Each emitter needle in our ionizing bar needs a moving contact, so that the nozzle can be swapped by hand. Design that contact; the bar uses sixteen, so 48,000 a year.

It works in a plastic well. Zero is the underside of the well's floor, which is 1.2 mm thick with a 2.3 mm hole; the well above is 3.3 mm in diameter and narrows to 3.2 mm at the floor. With a nozzle fitted, the needle's flat end, 1.5 mm across, stands at −0.5 mm. A steel spring, 2.8 mm outside, pushes down from above with 1.6 N when its lower end is at 3.2 mm.

When the nozzle is taken out, the contact must follow by 1 mm, then stop and stay in the well. It is dropped in from above. The current is below 1 mA. Clean dry air or nitrogen surrounds it, ozone from the needles can reach it, and it must not corrode.

Two diameters do the whole job: a nose that passes the floor and a head that cannot. At this quantity I cold head it from 2 mm C260 brass wire and nickel plate it, so that the light contact stays clean.

The nose is 2 mm in diameter, which leaves 0.15 mm all round in the hole and covers the needle's 1.5 mm end. The head is 3 mm, with at least 0.1 mm of play all round, and when centred it overlaps the hole's edge by 0.35 mm. It also gives the 2.8 mm spring a full seat.

The head is 1 mm thick and the nose 2.7 mm long. With the needle at −0.5 mm, the head then floats 1 mm above the floor. That is exactly the travel before it lands.

The head takes 7.1 mm³ of metal, or 2.3 mm of wire. That is little more than one diameter, so a single blow forms it.

The model, in FreeCAD:

```python
"""Plunger; z = 0 at the underside of its head, 2.2 mm above the brief's zero when a nozzle is fitted.

NEEDLE_Z, WELL_Z and PLUNGER_Z count from a level 27.5 mm below the brief's zero.
"""

import FreeCAD as App
import Part
from FreeCAD import Vector

PLAY = 0.3
NEEDLE_LENGTH = 23.5
NEEDLE_Z = 3.5
WELL_D, WELL_Z, CONTACT_LIFT = 3.3, 28.7, 1
PLUNGER_D, PLUNGER_HEAD = 2, 1
PLUNGER_Z = WELL_Z + CONTACT_LIFT
PLUNGER_NOSE = PLUNGER_Z - NEEDLE_Z - NEEDLE_LENGTH

head = Part.makeCylinder((WELL_D - PLAY) / 2, PLUNGER_HEAD)
nose = Part.makeCylinder(PLUNGER_D / 2, PLUNGER_NOSE, Vector(0, 0, -PLUNGER_NOSE))
plunger = head.fuse(nose).removeSplitter()

result = plunger
Part.show(result)
```
